Under the head of a hand brace, a small ball thrust bearing lets the crank turn while the head stays still. Design its lower race. Heights count from the shoulder that it sits on.

- The shoulder is the end of a 13 mm rod. A journal 9.94 mm across rises from it, with a root radius of 0.8 mm.
- Thirteen loose 3 mm steel balls run round the journal.
- A hardened washer, 16 mm across and 2 mm thick, lies on the balls. Its upper face is at 7.3 mm.
- There the head's iron neck begins, 19 mm across; it must not rub on this part.
- Thrust: 300 N, turning slowly.
- The balls are greased but there is no seal, and the tool works in sawdust.
- 5,000 are needed a year.

The stack sets the floor: 7.3 less 2 for the washer and 3 for the balls leaves 2.3 mm. Each ball carries only 23 N, but on a point, so the cup is turned from 100Cr6, hardened to 60 HRC and ground on the race.

With no seal, the wall does the sheltering. It rises to 7 mm, round balls and washer, and stops 0.3 mm short of the neck, which stays still while the cup turns with the crank. The 16.4 mm bore gives the washer 0.2 mm all round and keeps the balls in their ring. The inner corner has a 1 mm radius, smaller than the ball's 1.5 mm, so balls run on the floor and not in the corner.

The 11.5 mm hole meets the journal's root radius only at its very foot, so the floor sits flat on the shoulder. The outside is 19.5 mm across, close to the neck's size, with a 2 mm radius at the bottom edge.

The part in FreeCAD (millimetres):

```python
"""Bearing cup."""

import FreeCAD as App
import Part
from FreeCAD import Vector

CUP_D, CUP_H, CUP_R = 19.5, 7, 2
CUP_FLOOR = 2.3
CUP_BORE = 16.4
CUP_HOLE = 11.5
RACE_R = 1


def edges_at(shape, z):
    return [e for e in shape.Edges if abs(e.CenterOfMass.z - z) < 1e-4]


cup = Part.makeCylinder(CUP_D / 2, CUP_H)
cup = cup.makeFillet(CUP_R, edges_at(cup, 0))
cup = cup.makeChamfer(0.4, edges_at(cup, CUP_H))

bore = Part.makeCylinder(CUP_BORE / 2, CUP_H - CUP_FLOOR, Vector(0, 0, CUP_FLOOR))
bore = bore.makeFillet(RACE_R, edges_at(bore, CUP_FLOOR))
hole = Part.makeCylinder(CUP_HOLE / 2, CUP_H)
cup = cup.cut(bore).cut(hole)

result = cup
Part.show(result)
```
